Design the stub shaft that drives a robot's roller brush from a toothed belt pulley; the brush must pull off it endwise by hand. All positions run outward from the outer face of the brush hood. Two 608 bearings (8 × 22 × 7) sit side by side from 0 to 14 mm. The pulley has an 8 mm bore and a set screw, and reaches from 17 to 33 mm, with its teeth centred at 21.5.

Inward, the shaft passes an 18 mm hole in the hood. The brush's end face lies at −4 mm, and its 28 mm core can take a socket down to −19. The socket's mouth flares over its outer 3 mm, from 8 to 18 mm across. Torque is 0.5 N m, or 1 N m at a stall, and the belt pulls sideways with up to 100 N. Wet dust gets everywhere. The series is 300 a year.

Wet dust rules out plain steel, so the shaft is 303 stainless, turned from 12 mm bright bar whose surface is left as the largest diameter. It is 51 mm long.

The brush end has a flat 4 mm from the axis that reaches 14 mm into the brush; behind the socket's flared mouth, about 11 mm of it engage. At 1 N m the flat pushes with about 330 N on half its width, or 7 MPa on average, and the brush still slides off without a tool. A 1 mm chamfer helps it back on.

At the hood face the shaft steps down to 8 mm, and this shoulder sets the bearings' place. Their seat is 8.01 mm for a light press fit. The pulley's seat is 7.98 mm, so the pulley slips on and its set screw holds it. The belt acts 11 mm outside the middle of the outer bearing: 100 N there bends the journal with 1.1 N m, about 22 MPa.

The part in FreeCAD (millimetres):

```python
"""Roller shaft. z runs outward from the middle of the brush; the hood's outer face is at z = 140."""

import FreeCAD as App
import Part
from FreeCAD import Vector

ROLLER_L = 272
SHAFT_D, JOURNAL_D, SHAFT_END, FLAT_R, DOG_L = 12, 8, 173, 4, 14  # the brush plugs onto the flatted end of a stub shaft
HOOD_X = 140
BEARING_W = 7


def block(x, y, z):
    """A box between two values on each axis."""
    return Part.makeBox(x[1] - x[0], y[1] - y[0], z[1] - z[0], Vector(x[0], y[0], z[0]))


def turned(points):
    """Revolves a profile of (radius, z)."""
    corners = [Vector(r, 0, z) for r, z in points]
    profile = Part.Face(Part.makePolygon(corners + corners[:1]))
    return profile.revolve(Vector(0, 0, 0), Vector(0, 0, 1), 360)


ALL = (-500, 500)
SHAFT_START = ROLLER_L / 2 - DOG_L
BEARING_SEAT, PULLEY_SEAT, SEAT_END = JOURNAL_D + 0.01, JOURNAL_D - 0.02, HOOD_X + 2 * BEARING_W + 1  # m5 in the bearings, a slip fit in the pulley
SHAFT_PROFILE = [(SHAFT_D / 2 - 1, SHAFT_START), (SHAFT_D / 2, SHAFT_START + 1), (SHAFT_D / 2, HOOD_X), (BEARING_SEAT / 2, HOOD_X), (BEARING_SEAT / 2, SEAT_END), (PULLEY_SEAT / 2, SEAT_END + 0.5),
                 (PULLEY_SEAT / 2, SHAFT_END - 0.5), (PULLEY_SEAT / 2 - 0.5, SHAFT_END)]

shaft = turned([(0, SHAFT_PROFILE[0][1]), *SHAFT_PROFILE, (0, SHAFT_END)])
shaft = shaft.cut(block((FLAT_R, SHAFT_D), ALL, (0, SHAFT_START + DOG_L + 1)))

result = shaft
Part.show(result)
```
